This is the iron body of a motor's holding brake: its coil must pull a steel plate 0.4 mm away against about 500 N of springs. From the pole face, on the shaft's axis, it holds a coil bobbin 52.2 mm inside, 84.4 mm outside and 18 mm long, and six springs 7 mm across that are 16.2 mm long with the plate 0.2 mm off. Behind, it sits in a 105 mm recess on three M4 screws at 47.5 mm radius and 60°, 180° and 300°, driven from the pole side. Three 8 mm spacers stand on the pole face at the same radius, at 0°, 120° and 240°, each held by an M4 screw. The coil's leads leave at 90°, 14.5 mm behind the face, in a 6 mm sleeve, and a 25 mm shaft turns inside. Make 10,000 a year.

The body must lose its magnetism when the current stops, so it is soft S235, turned from bar, with the pole face ground.

It is 105 mm across and 25 mm long, with a 27 mm bore that clears the shaft by 1 mm. The coil's pocket runs from 26 to 42.5 mm radius and is 18.5 mm deep, so the bobbin lies 0.5 mm below the face. For 500 N the poles, of about 1,550 and 2,500 mm², carry 1.1 mWb. The 6.5 mm back wall then sees 1.1 mWb / (2π × 26 × 6.5 mm²) = 1.0 T, before leakage.

The spring pockets are 16 mm deep, in the outer pole. They start at 15°; midway between the screws, one would fall into the lead slot at 90°. That slot is open to the pole face, so the coil goes in with its leads on. The screw heads sink 7 mm. Their bores leave only 1.2 mm of wall on either side, the thinnest places.

CAD program (CadQuery, mm):

```python
"""Brake magnet."""

from math import cos, radians, sin, tan
import cadquery as cq

LEAD_IN = 0.5
TAP_DRILL = {3: 2.5, 4: 3.3, 5: 4.2, 6: 5.0}
CLEAR = {3: 3.4, 4: 4.5, 6: 6.6}
BRAKE_D, BRAKE_BORE, YOKE_L, POCKET_R, POCKET_L = 105, 27, 25, (26, 42.5), 18.5
BRAKE_SCREW_R = 47.5
SPACER_ANGLES = (0, 120, 240)
YOKE_SCREW_ANGLES = (60, 180, 300)
HEAD_BORE = 7.6
HEAD_SINK = 7
SPRINGS = 6
FIRST_SPRING = 15
SPRING_POCKET = (7.5, 16)
LEAD_SLOT_W = 6
LEAD_AT = 14.5
SPACER_THREAD = (4, 7, 9)
DRILL_POINT = 140


def polar(r, angle):
    return r * cos(radians(angle)), r * sin(radians(angle))


def tapped_hole(size, depth, drilled):
    """A tapped hole from z = 0 up, with the drill's point."""
    r = TAP_DRILL[size] / 2
    tip = drilled + r / tan(radians(DRILL_POINT / 2))
    return (
        cq.Workplane("XZ")
        .polyline([(0, 0), (size / 2, 0), (size / 2, depth), (r, depth), (r, drilled), (0, tip)])
        .close()
        .revolve(360, (0, 0), (0, 1))
    )


YOKE_SCREWS = [polar(BRAKE_SCREW_R, a) for a in YOKE_SCREW_ANGLES]
SPACERS = [polar(BRAKE_SCREW_R, a) for a in SPACER_ANGLES]
SPRING_PLACES = [polar(BRAKE_SCREW_R, FIRST_SPRING + 360 / SPRINGS * k) for k in range(SPRINGS)]

hole, pocket = tapped_hole(*SPACER_THREAD), SPRING_POCKET
coil_pocket = cq.Workplane("XY").circle(POCKET_R[1]).circle(POCKET_R[0]).extrude(POCKET_L)
springs = cq.Workplane("XY").pushPoints(SPRING_PLACES).circle(pocket[0] / 2).extrude(pocket[1])
lead_slot = (
    cq.Workplane("XZ", origin=(0, POCKET_R[1] - 1, 0))
    .slot2D(2 * LEAD_AT + LEAD_SLOT_W, LEAD_SLOT_W, 90)
    .extrude(-BRAKE_D / 2)
)

magnet = (
    cq.Workplane("XY")
    .circle(BRAKE_D / 2)
    .circle(BRAKE_BORE / 2)
    .extrude(YOKE_L)
    .edges("%CIRCLE")
    .chamfer(LEAD_IN)
    .faces("<Z")
    .workplane(origin=(0, 0, 0))
    .pushPoints(YOKE_SCREWS)
    .cboreHole(CLEAR[4], HEAD_BORE, HEAD_SINK)
    .cut(coil_pocket)
    .cut(springs)
)
for x, y in SPACERS:
    magnet = magnet.cut(hole.translate((x, y, 0)))
magnet = magnet.cut(lead_slot)

result = magnet
```
